Dust must be kept out of a robot's body where its aluminium lid, 238 x 348 mm with R50 corners, lies on a flat painted ledge. Round the lid's underside runs a rebate 7.5 mm wide, measured in from the edge, and 2 mm deep; inside it, metal rests on metal and carries the payload. The latch lets the front edge of the bare lid rise by about 0.5 mm. The lid weighs about 19 N, is shut by hand and is opened often. Full watertightness isn't asked. Yearly need: 300.

Since the metal faces carry the load, the seal only has to fill the rebate and push lightly. I choose very soft self-adhesive foam, 3 mm thick, which the 2 mm rebate squeezes by a third.

At about 0.01 MPa, a band 5 mm wide and some 1,060 long pushes back with about 53 N. That is more than the lid's 19 N, so the foam pushes the bare lid up toward its latch and stops it rattling. With the front edge up by 0.5 mm, the foam is still squeezed by more than 0.4.

The ring measures 234 x 344 mm outside. It sits 2 mm in from the lid's edge and 0.5 from the rebate's inner wall, which gives it room to bulge and to be stuck down by hand. Die cutting it in one piece leaves no joints at the corners for dust to enter.

The part in OpenSCAD (millimetres):

```openscad
// Lid gasket.

$fn = 192;

lid_gasket_w = 234;  // a dust strip; the body is not watertight
lid_gasket_l = 344;
lid_gasket_band = 5;
lid_gasket_r = 48;
lid_gasket_t = 3;

eps = 0.01;

module rounded_rectangle(w, l, r) {
    offset(r = r)
        square([w - 2 * r, l - 2 * r], center = true);
}

linear_extrude(height = lid_gasket_t)
    difference() {
        rounded_rectangle(lid_gasket_w, lid_gasket_l, lid_gasket_r);
        rounded_rectangle(
            lid_gasket_w - 2 * lid_gasket_band,
            lid_gasket_l - 2 * lid_gasket_band,
            lid_gasket_r - lid_gasket_band
        );
    }
```
